Two equal plates, 45 mm apart, form the C-shaped frame between an aerial camera's pan joint, roll joint and landing foot. 120 a year.

Datum: y backward from the pan axis, z up from the ground.
- Bearing blocks, with 12 x 8 mm tongues and M3 screws 12 mm to either side: pan at y 0, z 519 and 464; roll at z 194, y 204 and 259. The tongues align the bearings.
- Tabs 14 mm long, at their centres. 2.5 mm thick: z 519.75, y -38, -98; z 477.25, y 52, 112; y 203.25, z 232, 292; y 257.25, z 230, 290. 1.5 mm thick: z 469.75, y -150, -80; and, sloping down backward at 50 degrees, y 160.6, z 463.8 and y 210.7, z 404.
- Foot: its neck fills y 206 to 250 up to z 28. M3 screws at y 196, 259, z 9, 21.
- Keep clear: above z 535; for the camera, ahead of y 186 below z 264, and within 180 mm of the point y 10, z 264.
- Standing, the pair carries 24 N m in the leg, three times that in hard landings. Keep it light and stiff.

The frame must pass behind the camera's space, so it is a band: a straight top arm, a bend and a leg. The band is 78 mm deep, between radii of 186 and 264 mm, and the top edge at z 528 clears the limit.

Stiffness per gram and cost point to 6061 sheet, 1.2 mm thick, routed. The leg's weakest section is at the roll bearings' slots, with a modulus of about 710 mm³. A hard landing puts 36 N m on each plate there, 51 MPa, far below yield.

So thin a plate would buckle before it yields. Spacers at fourteen screw holes, most of them near the edges, tie the two plates together. Seven round windows of 26 to 36 mm lighten the middle of the band, where bending stress is low.

The slots for the bearing tongues have only 0.04 mm of play across the shaft, with small relief holes in their corners. Other tabs get 0.2 mm. At the bottom the leg is notched to straddle the foot's neck.

On so thin a plate, sharp edges can cut hands and leads. The outline and the seven windows are therefore rounded by 0.3 mm on both faces, which leaves 0.6 mm of the thickness flat between the rounds.

The part in FreeCAD (millimetres):

```python
"""Spine side, drawn flat: x here is the brief's y, y is the brief's z, and z is the plate's thickness."""

import math
import FreeCAD as App
import Part
from FreeCAD import Vector

THIN, THICK = 1.5, 2.5  # laminate
SPINE_T, SKIN_T = 1.2, 0.8
TAB = 14
TAB_PLAY = 0.2
M3_CLEAR = 3.4
EDGE_BREAK = 0.3  # round the outline and windows, on both faces
HUB_FLANGE_T = 6
HUB_NOSE = 8
BEARING_W = 6
BEARING_SLEEVE = 51
BLOCK_T = 8
BLOCK_SCREW_X = 12
BLOCK_TONGUE, BLOCK_FIT, BLOCK_RELIEF_D = 12, 0.04, 1.7  # the tongues bring both bores of a joint into line
NEAR_BEARING = -HUB_FLANGE_T - HUB_NOSE
FAR_BEARING = NEAR_BEARING - 2 * BEARING_W - BEARING_SLEEVE
SERVO_SEAT = -16
PAN_Z = 537
ROLL_Z, ROLL_Y = 194, 186
BEND_Y, BEND_Z, BEND_IN, BEND_OUT, NOSE_Y, NOSE_Z = 10, 264, 186, 264, -180, 459
SPINE_HOLES = [(-137, 497, 32), (0, 492, 30), (150, 440, 32), (210, 375, 32), (232, 294, 32), (230, 229, 26), (235, 110, 36)]
SPINE_TIES = [(-174, 521), (-174, 484), (-112, 482), (-52, 482), (35, 466), (40, 519), (88, 440), (212, 422), (182, 352), (251, 352), (198, 320), (266, 140), (203, 50), (266, 42)]
SERVO_PLATE_TABS = (38, 98)
ANKLE_Z = 70
NOSE_PLATE_Z = 469
NOSE_PLATE_TABS = (-150, -80)
SHELF_Z = 476
SHELF_TABS = (52, 112)
PACK_PLATE_Y = 256
PACK_PLATE_TABS = (230, 290)
SPINE_WEB_START = (151, 474)
SPINE_WEB_ANGLE = -50
SPINE_WEB_TABS = (14, 92)
FOOT_Z, FOOT_GAP = 1.65, 25  # it stands on its button heads
FOOT_TOP = FOOT_Z + 2 * SKIN_T + FOOT_GAP
FOOT_NECK_Y = (206, 250)
FOOT_LEG_Y = 186
FOOT_SIDE_SCREWS = [(y, z) for y in (196, 259) for z in (9, 21)]
UP = Vector(0, 0, 1)
FRONT = Vector(0, -1, 0)


def at(x, y, z, up, along):
    return App.Placement(Vector(x, y, z), App.Rotation(along, up.cross(along), up, "ZXY"))


def on_plate(joint, x, z):
    """A point of a joint's middle plane, as drawn on the plate."""
    point = joint.multVec(Vector(x, 0, z))
    return point.y, point.z


def line(start, end):
    return Part.LineSegment(Vector(*start), Vector(*end)).toShape()


def arc(start, middle, end):
    return Part.Arc(Vector(*start), Vector(*middle), Vector(*end)).toShape()


def rounded(points, radius):
    """The edges of a polyline, with its inner corners rounded."""
    edges, start = [], points[0]
    for before, corner, after in zip(points, points[1:], points[2:]):
        a = (before - corner).normalize()
        b = (after - corner).normalize()
        half = a.getAngle(b) / 2
        first = corner + a * (radius / math.tan(half))
        last = corner + b * (radius / math.tan(half))
        middle = corner + (a + b).normalize() * (radius / math.sin(half) - radius)
        edges += [line(start, first), arc(first, middle, last)]
        start = last
    return edges + [line(start, points[-1])]


def cutter(edges, x, y, rotation):
    face = Part.Face(Part.Wire(edges))
    face.Placement = App.Placement(Vector(x, y, 0), App.Rotation(UP, rotation))
    return face.extrude(Vector(0, 0, SPINE_T))


def holes(points, diameter=M3_CLEAR):
    return [Part.makeCylinder(diameter / 2, SPINE_T, Vector(x, y, 0)) for x, y in points]


def slots(points, thickness, rotation=0, length=TAB):
    """Round-ended slots for the tabs of a plate of that thickness, with the same play both ways."""
    c = (length + TAB_PLAY) / 2 - math.sqrt(TAB_PLAY * (2 * thickness + TAB_PLAY) / 4)
    r = (thickness + TAB_PLAY) / 2
    edges = [
        line((-c, -r), (c, -r)),
        arc((c, -r), (c + r, 0), (c, r)),
        line((c, r), (-c, r)),
        arc((-c, r), (-c - r, 0), (-c, -r)),
    ]
    return [cutter(edges, x, y, rotation) for x, y in points]


def tongue_holes(points, rotation):
    """Rectangles for the blocks' tongues, with relief at the corners."""
    w = (BLOCK_TONGUE + BLOCK_FIT) / 2
    h = BLOCK_T / 2 + TAB_PLAY
    r = BLOCK_RELIEF_D / 2
    edges = [
        line((w, -h), (w, h)),
        arc((w, h), (w - r, h + r), (w - 2 * r, h)),
        line((w - 2 * r, h), (-w + 2 * r, h)),
        arc((-w + 2 * r, h), (-w + r, h + r), (-w, h)),
        line((-w, h), (-w, -h)),
        arc((-w, -h), (-w + r, -h - r), (-w + 2 * r, -h)),
        line((-w + 2 * r, -h), (w - 2 * r, -h)),
        arc((w - 2 * r, -h), (w - r, -h - r), (w, -h)),
    ]
    return [cutter(edges, x, y, rotation) for x, y in points]


PAN_JOINT = at(0, 0, PAN_Z, UP, FRONT)
ROLL_JOINT = at(0, ROLL_Y, ROLL_Z, FRONT, UP)
JOINTS = (PAN_JOINT, ROLL_JOINT)
BLOCK_MIDDLES = (NEAR_BEARING - BLOCK_T / 2, FAR_BEARING + BLOCK_T / 2)
NEAR_SCREWS, FAR_SCREWS = ([on_plate(j, x, z) for j in JOINTS for x in (-BLOCK_SCREW_X, BLOCK_SCREW_X)] for z in BLOCK_MIDDLES)

top, front, back, base = BEND_Z + BEND_OUT, BEND_Y + BEND_IN, BEND_Y + BEND_OUT, FOOT_Z + SKIN_T
corner_r = 4

# the slight kink where the inner bend meets the nose's lower edge is rounded too
bend = Vector(BEND_Y, BEND_Z, 0)
kink = Vector(BEND_Y, BEND_Z + BEND_IN, 0)
along = (Vector(NOSE_Y, NOSE_Z, 0) - kink).normalize()
inward = Vector(along.y, -along.x, 0)
rise = (kink - bend).dot(inward) + corner_r
kink_centre = bend + inward * rise + along * math.sqrt((BEND_IN + corner_r) ** 2 - rise ** 2)
outward = (kink_centre - bend).normalize()
bend_end = bend + outward * BEND_IN
nose_start = kink_centre - inward * corner_r
kink_middle = kink_centre - (inward + outward).normalize() * corner_r

diagonal = Vector(1, 1, 0).normalize()
outline = rounded([nose_start, Vector(NOSE_Y, NOSE_Z, 0), Vector(NOSE_Y, top, 0), Vector(BEND_Y, top, 0)], corner_r)
outline.append(arc((BEND_Y, top), bend + diagonal * BEND_OUT, (back, BEND_Z)))
outline += rounded(
    [Vector(y, z, 0) for y, z in ((back, BEND_Z), (back, base), (FOOT_LEG_Y, base), (FOOT_LEG_Y, FOOT_TOP + 4), (front, ANKLE_Z), (front, BEND_Z))],
    corner_r,
)
outline.append(arc((front, BEND_Z), bend + diagonal * BEND_IN, bend_end))
outline.append(arc(bend_end, kink_middle, nose_start))
plate = Part.Face(Part.Wire(outline)).extrude(Vector(0, 0, SPINE_T))

neck = Part.makeBox(FOOT_NECK_Y[1] - FOOT_NECK_Y[0], 2 * (FOOT_TOP + 2), SPINE_T, Vector(FOOT_NECK_Y[0], -FOOT_TOP - 2, 0))
neck = neck.makeFillet(2, [e for e in neck.Edges if e.BoundBox.ZLength > SPINE_T / 2])

cuts = [neck]
for y, z, diameter in SPINE_HOLES:
    cuts += holes([(y, z)], diameter)
cuts += holes(SPINE_TIES + NEAR_SCREWS + FAR_SCREWS + FOOT_SIDE_SCREWS)
for joint, rotation in zip(JOINTS, (0, 90)):
    cuts += slots([on_plate(joint, x, SERVO_SEAT - THICK / 2) for x in SERVO_PLATE_TABS], THICK, rotation)
    cuts += tongue_holes([on_plate(joint, 0, z) for z in BLOCK_MIDDLES], rotation)
cuts += slots([(y, NOSE_PLATE_Z + THIN / 2) for y in NOSE_PLATE_TABS], THIN)
cuts += slots([(y, SHELF_Z + THICK / 2) for y in SHELF_TABS], THICK)
cuts += slots([(PACK_PLATE_Y + THICK / 2, z) for z in PACK_PLATE_TABS], THICK, 90)
web = App.Placement(Vector(*SPINE_WEB_START, 0), App.Rotation(UP, SPINE_WEB_ANGLE))
web_points = [web.multVec(Vector(x, THIN / 2, 0)) for x in SPINE_WEB_TABS]
cuts += slots([(p.x, p.y) for p in web_points], THIN, SPINE_WEB_ANGLE)
plate = plate.cut(cuts)

flats = [face for face in plate.Faces if face.BoundBox.ZLength < 0.01]
rims = [wire for face in flats for wire in face.Wires if wire.Length > 60]  # outline and windows; slots and screw holes are shorter
plate = plate.makeFillet(EDGE_BREAK, [edge for rim in rims for edge in rim.Edges])

result = plate
Part.show(result)
```
